This is the insulating body of a sensor's male M12 A-coded plug to IEC 61076-2-101: a keyed cup 9 mm deep, 8.2 across at its floor, holding four 1 mm pins on a 5 mm circle, cranked inwards between 0.5 and 2.8 mm under that floor. It closes a steel tube, 10.6 outside at its end, and its rim stands 0.6 proud; counted inwards from the tube's end, the bore narrows from 10.1 to 9.6 within 1 mm and to 9.4 at 10.2, a 7.5 x 1 O-ring sits at 10 to 11.3, and a circuit board stops against the body at 12, with a notch 1.2 wide and deep, 0.5 off centre, to key it. A cable socket pushes it inwards with 30 N, resin is cast against its inner end, and 200,000 are made a year.

PA6 insulates, is tough and can be moulded straight round the pins, which anchors them; the resin behind seals any gap. The 3.6 mm floor encloses the whole crank, so a pin can't be pushed through.

The rim is 10.6 mm across and rests on the tube's end over about 8.1 mm², so 30 N makes only 3.7 MPa. Near the rim the body is 9.68 mm, a light press in the 9.6 mm bore. Further in, it tapers by 0.75°, so that its last 4 mm before the O-ring are free of the bore.

The O-ring sits on a 7.8 mm spigot, stretched 4% so that it stays put. The spigot has a shoulder on one side only and a taper on the other, so the mould opens in a straight pull where a closed groove would need slides. A 1 mm stud, 0.5 mm off centre, enters the board's notch and serves as the gate. Draft opens the cup to 8.44 mm at its mouth, which is to be gauged.

The model, in CadQuery:

```python
"""Plug insert. Built from the floor of its cup, with z toward the mouth; names in _Z count from the sensor's sensing face."""

from math import cos, radians, sin, sqrt, tan
import cadquery as cq

LENGTH = 45
DRAFT_ANGLE = 0.75
DRAFT = tan(radians(DRAFT_ANGLE))
PRESS = 0.08  # plastic pieces over their seats, on the diameter
INSIDE_R = 0.2  # inside corners of mouldings
GRIP = 2.8  # length of a pressed band
RAMP = tan(radians(15))  # taper at the spigot's end
NECK_D = 10.6
TAIL_Z = 44.4
PLUG_SEAT_D = 9.6
CAP_FLOOR = 0.4
CORE_H = 4
CORE_GAP = 0.1  # glue between the sensor's front cap and the core behind it
CORE_GROOVE_H = 0.6
CORE_Z = CAP_FLOOR + CORE_GAP
CORE_BACK = CORE_Z + CORE_H
BOARD_L = 28.5
BOARD_T = 0.8
STUD_D = 1
STUD_L = 0.9
STUD_X = 0.5
BOARD_Z = CORE_BACK - CORE_GROOVE_H
RIM_EDGE_R = 0.2
CUP_D, CUP_DEPTH, KEY_W, KEY_R = 8.2, 9, 1.4, 3.2
GROOVE_W = 1.3
SPIGOT_D, SPIGOT_L, SHOULDER_CHAMFER = 7.8, 0.7, 0.1  # the O-ring sits stretched on it
INSERT_Z, CUP_Z = BOARD_Z + BOARD_L, LENGTH - CUP_DEPTH
GROOVE_Z = INSERT_Z + SPIGOT_L
PIN_D, PIN_CIRCLE, PIN_H, PIN_POINT = 1, 5, 6.5, 0.25  # IEC 61076-2-101
PIN_BLADE, PIN_TAIL, CRANK_R, CRANK_ANGLE = 7, 4.4, 1.5, 25
SOLDER_GAP = 0.1
PIN_XY = PIN_CIRCLE / 2 / sqrt(2)
CRANK_L = (PIN_XY - (BOARD_T + PIN_D) / 2 - SOLDER_GAP - 2 * CRANK_R * (1 - cos(radians(CRANK_ANGLE)))) / sin(radians(CRANK_ANGLE))
PIN_PLACES = [
    cq.Location(cq.Vector(x * PIN_XY, y * PIN_XY, PIN_H), cq.Vector(0, 0, 1), 90 - 90 * y)
    for x, y in ((1, 1), (-1, 1), (-1, -1), (1, -1))
]


def section(*corners):
    """A half section to revolve about Z, from (diameter, z) corners."""
    return cq.Workplane("XZ").polyline([(d / 2, z) for d, z in corners]).close()


def make_contact_pin():
    angle = radians(CRANK_ANGLE)
    bend = (-CRANK_R * (1 - cos(angle)), -CRANK_R * sin(angle))
    path = (
        cq.Workplane("YZ")
        .moveTo(0, 0)
        .lineTo(0, -PIN_BLADE)
        .tangentArcPoint(bend, relative=True)
        .line(-CRANK_L * sin(angle), -CRANK_L * cos(angle))
        .tangentArcPoint(bend, relative=True)
        .line(0, -PIN_TAIL)
    )
    return cq.Workplane("XY").circle(PIN_D / 2).sweep(path).faces("|Z").edges().chamfer(PIN_POINT)


pins = True

front, shoulder, rim = (z - CUP_Z for z in (INSERT_Z, GROOVE_Z + GROOVE_W, TAIL_Z))
body = PLUG_SEAT_D + PRESS
tip = body - 2 * DRAFT * (rim - GRIP - shoulder)
plug = section(
    (0, front), (SPIGOT_D - 2 * RAMP * SPIGOT_L, front), (SPIGOT_D, front + SPIGOT_L), (SPIGOT_D, shoulder),
    (tip - 2 * SHOULDER_CHAMFER, shoulder), (tip, shoulder + SHOULDER_CHAMFER), (body, rim - GRIP), (body, rim),
    (NECK_D, rim), (NECK_D, CUP_DEPTH), (CUP_D + 2 * DRAFT * CUP_DEPTH, CUP_DEPTH), (CUP_D, 0), (0, 0),
).revolve(360, (0, 0, 0), (0, 1, 0))

inside_corners = ((SPIGOT_D, shoulder), (CUP_D, 0), (body, rim))
plug = (
    plug.faces(">Z").edges(cq.selectors.RadiusNthSelector(-1)).fillet(RIM_EDGE_R)
    .edges("%CIRCLE")
    .filter(lambda e: any(
        abs(2 * e.radius() - d) < 1e-3 and abs(e.Center().z - z) < 1e-3 for d, z in inside_corners))
    .fillet(INSIDE_R)
)

stud = cq.Workplane("XY", origin=(STUD_X, 0, front)).circle(STUD_D / 2).extrude(-STUD_L)
key = (
    cq.Workplane("XY")
    .moveTo(-KEY_W / 2, KEY_R + KEY_W)
    .lineTo(-KEY_W / 2, KEY_R + KEY_W / 2)
    .threePointArc((0, KEY_R), (KEY_W / 2, KEY_R + KEY_W / 2))
    .lineTo(KEY_W / 2, KEY_R + KEY_W)
    .close()
    .extrude(CUP_DEPTH, taper=DRAFT_ANGLE)
)
plug = plug.union(stud).union(key)

if pins:
    pin = make_contact_pin().val()
    for place in PIN_PLACES:
        plug = plug.cut(cq.Workplane(obj=pin.moved(place)))

result = plug
```
